A lamp and camera stand on a thin mast on a rover's deck, and people grab it. This part holds the mast upright. Two a year.

Datum: mast axis at the deck's surface, x across, y aft.
- mast: tube 16 outside, 8 bore, lower end 20 above the deck, with an M3 thread in its rear wall at height 46
- deck: 3 thick, with a 16.3 hole on the axis and M4 nuts below at (0, ±27) and (85, ±27)
- two leads, 3 and 2.5 mm thick, come down the tube and go on through the deck
- a neighbouring fitting begins at x −47
- load: 150 N at 240 above the deck, from any side

All screws must be reached with a straight driver.

Two pieces a year do not pay for a mould, and the shape has a deep socket, recesses and a cable way. I print it in PA12 powder.

The block is 72 mm square at the deck, 44 at the top and 56 high. The mast sits 36 deep in a 16.3 socket, where 150 N presses the wall with about 9 MPa. An M3 screw from behind holds it.

A step, 42 high, reaches out to x 100 over the second pair of nuts. With the first pair alone a pull along x would load each screw with about 500 N; with both pairs it is under 180, and a pull along y gives about 280.

Screw heads sit at 14 mm in recesses open to the leaning faces, which a driver reaches and powder leaves easily. The step is hollow from below. A 10 mm hole carries the leads down, through a pilot that centres the foot in the deck.

The part in CadQuery (millimetres):

```python
"""Mast foot."""

import math
import cadquery as cq

CLEAR = {3: 3.4, 4: 4.5, 5: 5.5, 6: 6.6, 8: 9.0}  # ISO 273 medium


def moved(points, by):
    return [(x + by[0], y + by[1]) for x, y in points]


DECK_T = 3
FOOT_BASE, FOOT_TOP, FOOT_H, FOOT_SEAT, SOCKET_DEPTH = 72, 44, 56, 14, 36
STEP_X, STEP_END, STEP_H = 85, 100, 42  # the lower step of the mast foot
SPARE_FOOT_BOLTS, FOOT_RECESS_W = [(0, -27), (0, 27)], 8.4
MAST_FOOT_BOLTS = SPARE_FOOT_BOLTS + moved(SPARE_FOOT_BOLTS, (STEP_X, 0))
MAST_D, MAST_WALL, MAST_PLAY, MAST_SCREW, MAST_SCREW_SEAT = 16, 4, 0.3, 10, 16


def frustum(x0, x1, high):
    """A block of the foot, whose faces all lean alike."""
    lean = (FOOT_BASE - FOOT_TOP) / 2 * high / FOOT_H
    return (
        cq.Workplane("XY", origin=((x0 + x1) / 2, 0, 0))
        .rect(x1 - x0, FOOT_BASE)
        .workplane(offset=high)
        .rect(x1 - x0 - 2 * lean, FOOT_BASE - 2 * lean)
        .loft(ruled=True)
    )


def foot_holes(body, bolts):
    """Each screw sits in a recess that is open to the leaning face."""
    body = body.cut(cq.Workplane("XY").pushPoints(bolts).circle(CLEAR[4] / 2).extrude(FOOT_SEAT))
    for x, y in bolts:
        length = 2 * (FOOT_BASE / 2 - abs(y)) + FOOT_RECESS_W
        recess = (
            cq.Workplane("XY", origin=(x, math.copysign(FOOT_BASE / 2, y), FOOT_SEAT))
            .slot2D(length, FOOT_RECESS_W, 90)
            .extrude(FOOT_H)
        )
        body = body.cut(recess)
    top = cq.Workplane("XY", origin=(0, 0, FOOT_H))
    body = body.cut(top.circle((MAST_D + MAST_PLAY) / 2).extrude(-SOCKET_DEPTH))
    return body.cut(top.circle((MAST_D - 2 * MAST_WALL + 2) / 2).extrude(-2 * FOOT_H))


def mast_screw_hole(body, z):
    """From behind, to the screw that holds the mast in its socket."""
    shank = cq.Workplane("XZ", origin=(0, 0, z)).circle(CLEAR[3] / 2).extrude(-MAST_SCREW_SEAT)
    head = cq.Workplane("XZ", origin=(0, MAST_SCREW_SEAT, z)).circle(6.4 / 2).extrude(-FOOT_BASE)
    return body.cut(shank).cut(head)


hollow = cq.Workplane("XY", origin=((STEP_X + 30) / 2, 0, 0)).box(
    STEP_X - 46, FOOT_TOP, STEP_H - FOOT_SEAT, centered=(True, True, False)
)
pilot = cq.Workplane("XY").circle(MAST_D / 2).extrude(-DECK_T - 1)  # pilot in the deck

foot = (
    frustum(-FOOT_BASE / 2, FOOT_BASE / 2, FOOT_H)
    .union(frustum(0, STEP_END, STEP_H))
    .cut(hollow)
    .union(pilot)
)
foot = foot_holes(foot, MAST_FOOT_BOLTS)
foot = mast_screw_hole(foot, FOOT_H - MAST_SCREW)

result = foot
```
